Two wheels in each foot of a toy robot share one driven axle, which runs in the plastic walls of a small gearbox. Distances are along the axle from the middle between the wheels.

- Bearings: 3.2 mm bores, from 7.65 to 9.3 mm in the lid and from -1.2 to -9.3 mm in the case.
- Wheels: 7.2 mm wide, bore 1.97 mm, pressed on with their inner faces at ±9.7 mm. The tyres' middles lie at ±12.8 mm.
- Gear: bore 3.44 mm, from 1.6 to 7.45 mm, pressed on.
- Another gear turns beside the axle from -2.4 to 1.2 mm, its tips 3.2 mm from the axle's centre line.
- Loads: up to 40 N on a wheel when 110 N presses the toy down unevenly on its four wheels; 0.1 N m from the gear when it is pushed along.
- The axle may slide endways by a few tenths at most.
- 200,000 a year.

Each press fit has to pass over whatever lies outside it, so the axle steps down from the gear toward its ends: 3.5 mm under the gear, 3 mm in the bearings, 2 mm under the wheels. No knurl is then pushed through a bore that it could score.

The shoulders at ±9.7 mm stop the wheels. A 5 mm collar from -1.0 to 1.6 mm stops the gear on one side and meets the case's bearing on the other, with 0.2 mm of play. It clears the neighbouring gear by 0.7 mm.

The thinnest loaded section is the 2 mm end at its shoulder, 3.1 mm from the tyre's middle: 40 × 3.1 / 0.785 = 158 MPa, which cold-worked C10C steel bears.

At this number the axle is headed from wire: one blow extrudes the ends, a second upsets the collar. The seats are then knurled, and nickel plating keeps off rust. It is 34 mm long, with 0.2 mm chamfers to start the wheels.

The part in FreeCAD (millimetres):

```python
"""Axle."""

import FreeCAD as App
import Part
from FreeCAD import Vector

RUN = 0.2
WHEEL_Z = 9.7
SHAFT_D = 2
BOX_FLOOR = 1.65
BOX_HALF = 9.3
WHEEL_Z_SPAN = (-2.4, 1.2, 6.2)
IDLER_Z_SPAN = (1.6, 4, 9.5)
AXLE_GEAR_SPAN = (IDLER_Z_SPAN[0], WHEEL_Z_SPAN[2])  # wide enough for a child who pushes the toy along
AXLE_L, AXLE_CHAMFER, AXLE_JOURNAL, AXLE_SEAT, AXLE_COLLAR, AXLE_BEARING = 34, 0.2, 3, 3.5, 5, -1.2  # bearing: the face of the case's boss


def revolved(*corners):
    points = [Vector(x, 0, z) for x, z in corners]
    face = Part.Face(Part.makePolygon(points + points[:1]))
    return face.revolve(Vector(0, 0, 0), Vector(0, 0, 1), 360)


def axle_profile():
    """It steps down from the gear to the ends, so that no knurl has to pass through a bore that it could score."""
    r, journal, end = SHAFT_D / 2, AXLE_JOURNAL / 2, AXLE_L / 2
    outer = [(journal, WHEEL_Z), (r, WHEEL_Z), (r, end - AXLE_CHAMFER), (r - AXLE_CHAMFER, end), (0, end)]
    low, seat, high = AXLE_BEARING + RUN, AXLE_GEAR_SPAN[0], FLOOR - 0.5
    middle = [(journal, low), (AXLE_COLLAR / 2, low), (AXLE_COLLAR / 2, seat), (AXLE_SEAT / 2, seat), (AXLE_SEAT / 2, high - 0.3), (journal, high)]
    return [*((radius, -z) for radius, z in outer[::-1]), *middle, *outer]


FLOOR = BOX_HALF - BOX_FLOOR

result = revolved(*axle_profile())
Part.show(result)
```
